- Closes the rear of a robot's elbow, where fitters reach the belt and the wrist harness.
- Interface: a machined end face, 130 mm square with corners bevelled by 11 mm, round an opening with 7 mm walls. Four M5 threads, 12 mm deep, lie 54 mm to each side of and 54 mm above and below the centre. A seal, 1 mm thick when fitted, lies between.
- From 66 mm below the centre downward, the housing stands out past the face; keep above that.
- Slack harness needs room behind the opening: at least 25 mm deep over the middle 80 mm.
- Knocks: 200 N from a workpiece or a hand truck.
- Overspray all round; the joint is to hold IP54.
- Yearly need: 150.

Slack leads need depth in the middle only, so the cover is a shallow square lid with a round cap. This shape suits a sand casting in A356, made over a core. The rim is faced, the holes are drilled, and the piece is tumbled and painted.

The rim is 130 mm square with 18 mm corners, which follow the housing's bevels to within 1 mm. Its sides rise 17 mm, then slope in to a face 29 mm above the seat. The Ø100 cap ends at 46 mm. Inside, it leaves 41 mm of depth and more than 80 mm of width. Walls are 5 mm at the cap and 6 mm or more at the rim, where they press the seal.

Each screw passes a solid boss of 8 mm radius. Its head sits 17 mm above the seat in a Ø10 counterbore, so an M5 × 25 screw has 7 mm of thread in the housing. The boss carries the screw's force straight to the seal.

The model, in build123d:

```python
"""Rear cover. x points to the rear and z up; the housing's end face lies at x = 65, the cover's seat at x = 66 and the opening's centre at y = 0, z = 155."""

import math
from functools import cache
from typing import NamedTuple
from build123d import *

ELBOW_OFFSET = 155
STOCK = 3  # machining stock on castings
GASKET = 1
PITCH = {3: 0.5, 4: 0.7, 5: 0.8, 6: 1, 8: 1.25, 10: 1.5, 12: 1.75}
TAP_DRILL = {3: 2.5, 4: 3.3, 5: 4.2, 6: 5, 8: 6.8, 10: 8.5, 12: 10.2}
CLEAR = {3: 3.4, 4: 4.5, 5: 5.5, 6: 6.6, 8: 9, 10: 11, 12: 13.5}
COVER_WALL = 5
ELBOW_WALL = 7
CASE = 130
CASE_R = 15
CASE_REAR = 65
REAR_COVER, REAR_CAP_D, REAR_CAP_X = (83, 95, 10), 100, 112
UP, DOWN = (Align.CENTER, Align.CENTER, Align.MIN), (Align.CENTER, Align.CENTER, Align.MAX)
FROM_X = Rot(0, -90, 0)


class Holes(NamedTuple):
    """Like holes. Each place lies in the face that the hole starts from, z out of it."""

    places: list
    d: float
    depth: float
    kind: str = "plain"
    through: bool = False
    sink: float = 0
    sink_depth: float = 0
    fine: float = 0

    @property
    def pitch(self):
        return self.fine or PITCH[self.d]

    @property
    def tap_drill(self):
        return self.d - self.fine if self.fine else TAP_DRILL[self.d]

    @property
    def ream_drill(self):
        return round(self.d - (0.2 if self.d <= 13 else 0.5), 1)


def corners(x, y, at=(0, 0)):
    return [(at[0] + sx * x, at[1] + sy * y) for sx, sy in ((1, 1), (-1, 1), (-1, -1), (1, -1))]


def on(face, points):
    return [face * Pos(x, y) for x, y in points]


def passing(face, points, size, depth, sink=0, sink_depth=0):
    return Holes(on(face, points), CLEAR[size], depth, "plain", True, sink, sink_depth)


def cut_holes(*patterns):
    """Cuts hole patterns into the part that is being built."""
    for p in patterns:
        with Locations(*p.places):
            Cylinder(p.d / 2, p.depth, align=DOWN, mode=Mode.SUBTRACT)
            if p.kind == "tapped" and not p.through:
                Cylinder(p.tap_drill / 2, p.depth + 2 * p.pitch, align=DOWN, mode=Mode.SUBTRACT)
            if p.kind == "reamed":
                Cylinder(p.ream_drill / 2, p.depth + 0.6, align=DOWN, mode=Mode.SUBTRACT)
            if p.kind == "countersunk":
                Cone(0.01, p.sink / 2, p.sink / 2, align=DOWN, mode=Mode.SUBTRACT)
            elif p.sink:
                Cylinder(p.sink / 2, p.sink_depth, align=UP, mode=Mode.SUBTRACT)


def face_off(at):
    """Takes away all that stands above a frame."""
    with Locations(at):
        Box(1500, 1500, 200, align=UP, mode=Mode.SUBTRACT)


def wrapped(circles, inset=0.0):
    """The outline that runs anticlockwise round circles (x, y, r); a negative r is a hollow."""
    wheels = [(Vector(x, y), r - inset) for x, y, r in circles]
    if len(wheels) == 1:
        return Face(Wire.make_circle(wheels[0][1], Plane(wheels[0][0])))
    runs = []
    for (a, ra), (b, rb) in zip(wheels, wheels[1:] + wheels[:1]):
        way, lean = (b - a).normalized(), (ra - rb) / (b - a).length
        out = way * lean + Vector(way.Y, -way.X) * math.sqrt(1 - lean**2)
        runs.append((a + out * ra, b + out * rb))
    return Face(Wire([edge for (p, q), (after, _) in zip(runs, runs[1:] + runs[:1]) for edge in (Edge.make_line(p, q), Edge.make_tangent_arc(q, q - p, after))]))


def rounded(xs, ys, r):
    """Corner circles of a rounded rectangle."""
    return [(xs[1] - r, ys[1] - r, r), (xs[0] + r, ys[1] - r, r), (xs[0] + r, ys[0] + r, r), (xs[1] - r, ys[0] + r, r)]


def both(size):
    return -size / 2, size / 2


def plane_at(axis, place):
    return {"x": Plane.YZ.offset(place), "y": Plane.XZ.offset(-place), "z": Plane.XY.offset(place)}[axis]


def stacked(circles, axis, *levels):
    """A loft through one outline at (place along the axis, inset)."""
    return Solid.make_loft([(plane_at(axis, place) * wrapped(circles, inset)).outer_wire() for place, inset in levels], ruled=True)


CASE_Z = (ELBOW_OFFSET - CASE / 2, ELBOW_OFFSET + CASE / 2)
REAR_POINTS = corners(CASE / 2 - 11, CASE / 2 - 11, (0, ELBOW_OFFSET))
REAR_RIM = rounded(both(CASE), CASE_Z, CASE_R + 3)
REAR_SCREWS = passing(plane_at("x", REAR_COVER[0]).location, REAR_POINTS, 5, REAR_COVER[0] - CASE_REAR - GASKET, 10, 12)


@cache
def rear_cover_casting():
    rim, (knee, face, bevel), cap = CASE_REAR + GASKET - STOCK, REAR_COVER, [(0, ELBOW_OFFSET, REAR_CAP_D / 2)]
    with BuildPart() as room:
        add(stacked(REAR_RIM, "x", (rim - 1, ELBOW_WALL - 1), (knee - 2, ELBOW_WALL), (face - COVER_WALL, bevel + 3)))
        add(stacked(cap, "x", (knee, COVER_WALL), (REAR_CAP_X - COVER_WALL - 3, COVER_WALL + 1), (REAR_CAP_X - COVER_WALL, COVER_WALL + 4)))
        add([stacked([(y, z, 8)], "x", (rim - 2, 0), (face, -1)) for y, z in REAR_POINTS], mode=Mode.SUBTRACT)
    with BuildPart() as casting:
        add(stacked(REAR_RIM, "x", (rim, 0), (knee, 0.5), (face, bevel)))
        add(stacked(cap, "x", (face - 1, -3), (face + 3, 0), (REAR_CAP_X - 5, 1), (REAR_CAP_X - 1.5, 3), (REAR_CAP_X, 7)))
        add(room.part, mode=Mode.SUBTRACT)
    return casting.part


with BuildPart() as cover:
    add(rear_cover_casting())
    face_off(Pos(CASE_REAR + GASKET, 0, 0) * FROM_X)
    cut_holes(REAR_SCREWS)

result = cover.part
```
